Bare copper rings that carry the phases of a 460 V motor are stacked round one hub. Something has to keep each ring centred and apart from the ring below.

- Hub: insulating, 77 mm diameter at its foot, tapering to 76.8 mm at its top, 7.8 mm higher.
- Ring to be carried: 84 mm bore, 96 mm outside, 1.2 mm thick, with a few flat tabs that reach further out.
- Below lies another ring of that size, round a centring step that is flush with its upper face.
- Path over the surface from a ring's tab to the next ring: at least 4 mm.
- Coil wires of 1.06 mm stand all round at 54.1 mm radius, and must pass.
- The stack is cast in resin later and runs at 130 °C.
- Three in each motor, 9,000 a year.

The job needs an insulator that stays flat at 130 °C, in thousands: glass-filled PPS, injection moulded. The underside is one flat face, which makes a simple parting plane.

The part is a shallow tray. Its floor is 1 mm thick and 104 mm across, so it stands 4 mm out beyond the copper. A current creeping from a tab to the next ring's round edge has to climb 1 mm of edge and cross 4 mm of floor, which gives 5 mm while all lie central. The rim still passes the coil wires with 1.6 mm to spare, or 1.4 mm with the tray pushed to one side.

A floor of 102 mm would give the 4 mm only while all lie central, and could miss it by up to 0.56 mm. The topmost tray is the worst placed, since the hub tapers: the ring below can shift 0.15 mm on its step, that ring's tray 0.19 mm on the hub and the topmost 0.22 mm, which would leave 3.44 mm. The floor of 104 mm keeps 4.44 mm at the worst.

From tab to tab, the floor's width doesn't help. At the lowest tray, tabs above and below stand side by side, 4.2 mm apart. Along the rim and over its 1 mm edge that gives 4.3 mm while all lie central. The lower ring can shift 0.15 mm, the tray 0.17 mm and the upper ring 0.15 mm, which leaves 3.9 mm and misses the 4 mm. Before the rings are made, their tabs must shrink from 3.8 mm to 3.2 mm wide; that keeps 4.4 mm.

Inside, a step of 83.7 mm diameter centres the ring with 0.15 mm of play all round. It is 1.2 mm high, flush with the copper, and so gives the next tray a level seat. The bore is 77.3 mm, an easy drop over the hub.

The part in build123d (millimetres):

```python
"""Ring separator."""

from functools import cache
from build123d import *

CARRIER_BORE = 74
CARRIER_T = 1.5
BUS_OD = 96
BUS_ID = 84
BUS_T = 1.2
SEPARATOR_LAP, SEPARATOR_T, SEPARATOR_PLAY = 4, 1, 0.3  # each ring lies in a groove of its own, with 5 of creepage to the next one's round edge, and 4.4 when all have shifted the worst way; from tab to tab it can be 3.9 at the lowest tray, until the rings' tabs are narrowed
CARRIER_HUB_D = CARRIER_BORE + 2 * CARRIER_T


def outline(corners, plane=Plane.XY):
    """A polygon through (x, y), or (x, y, radius) where the corner is rounded."""
    twice_area = sum(a[0] * b[1] - a[1] * b[0] for a, b in zip(corners, [*corners[1:], corners[0]]))
    with BuildSketch(plane) as shape:
        Polygon(*[c[:2] for c in corners[:: 1 if twice_area > 0 else -1]], align=None)
        for x, y, *radius in corners:
            if radius and radius[0]:
                fillet(shape.vertices().sort_by_distance((x, y, 0))[0], radius[0])
    return shape.sketch


def half_section(*corners):
    """The section (radius, z) of a turned shape."""
    return outline(corners, Plane.XZ)


@cache
def make_ring_separator():
    """A tray for one ring: its step centres the ring and carries the next tray."""
    bore, seat, rim = (CARRIER_HUB_D + SEPARATOR_PLAY) / 2, (BUS_ID - SEPARATOR_PLAY) / 2, BUS_OD / 2 + SEPARATOR_LAP
    with BuildPart() as separator:
        revolve(half_section((bore, 0), (rim, 0), (rim, SEPARATOR_T), (seat, SEPARATOR_T), (seat, SEPARATOR_T + BUS_T), (bore, SEPARATOR_T + BUS_T)), Axis.Z)
    return separator.part


result = make_ring_separator()
```
